Background: the front cover of a closed impeller, with the inlet eye in its middle. Liquid comes up through the eye and leaves at the rim, 100 L/min at 3,390 rpm. Heights are from the upper face of the fixed chamber floor below.

1. Driven disc above: flat, 95 mm across, underside at 14.5 mm.
2. Six blades of 0.8 mm stainless sheet hang from the disc; their lower edges will be cut to follow this part and joined to it.
3. A floating seal ring lies on the floor, 39.4 mm bore and 2.5 mm high. The eye runs in it with about 0.2 mm of radial clearance.
4. The floor is 1 mm thick with a 41 mm hole; don't reach below it.
5. A fixed ring cover with a 41 mm bore reaches up to 3.4 mm.
6. A 16 mm hub passes through the eye.
7. Coolant at up to 60 °C; 24,000 a year.

The part is a shallow cone with a neck, so I draw it from 0.8 mm sheet in 316 and pierce the eye. The same sheet thickness as the blades suits laser welding through it into their edges.

The neck is 39 mm outside, which gives 0.2 mm in the seal ring. It ends 0.5 mm below the floor's upper face, so it covers the ring's full height and stays within the floor's thickness.

The cone keeps the passage area nearly even. The eye is 37.4 mm inside and, less the hub, offers 900 mm². Where the liquid turns outward the passage is 8.5 mm high, 1,000 mm². At the rim it is 4 mm, 1,190 mm². A flat cover set for the rim would choke the eye end to less than half its area.

The flow turns over a 2.8 mm radius at the eye, which is also an easy bend for this sheet. Beneath the bend, the fixed ring cover stays clear by 1 mm at the neck.

The part in OpenSCAD (millimetres):

```openscad
// Impeller shroud. z = 0 lies 4 mm above the upper face of the chamber floor.

$fn = 180;

THIN = 0.8;
IMPELLER_D = 95;
EYE_D = 39;
SHROUD_Z = [2, 6.5];
EYE_Z = -4.5;
SHROUD_BEND = 2.8;
BEND_STEPS = 16;

bore = EYE_D / 2 - THIN;

function arc(centre, r, from, to) =
    [for (i = [0 : BEND_STEPS])
        let (a = from + (to - from) * i / BEND_STEPS)
        centre + r * [cos(a), sin(a)]];

// Section of formed sheet: a sloping flange from rim to corner, bent down
// into an upright neck that ends at end_z; the metal lies below and outside the line.
module sheet_section(thickness, radius, rim, corner, end_z) {
    run = rim - corner;
    slope = atan2(run.y, run.x);
    centre = corner + radius * [1, tan(slope) - 1 / cos(slope)];

    polygon(concat(
        [rim],
        arc(centre, radius, 90 + slope, 180),
        [[corner.x, end_z], [corner.x + thickness, end_z]],
        arc(centre, radius - thickness, 180, 90 + slope),
        [rim + thickness * [sin(slope), -cos(slope)]]
    ));
}

rotate_extrude()
    sheet_section(THIN, SHROUD_BEND, [IMPELLER_D / 2, SHROUD_Z[1]], [bore, SHROUD_Z[0]], EYE_Z);
```
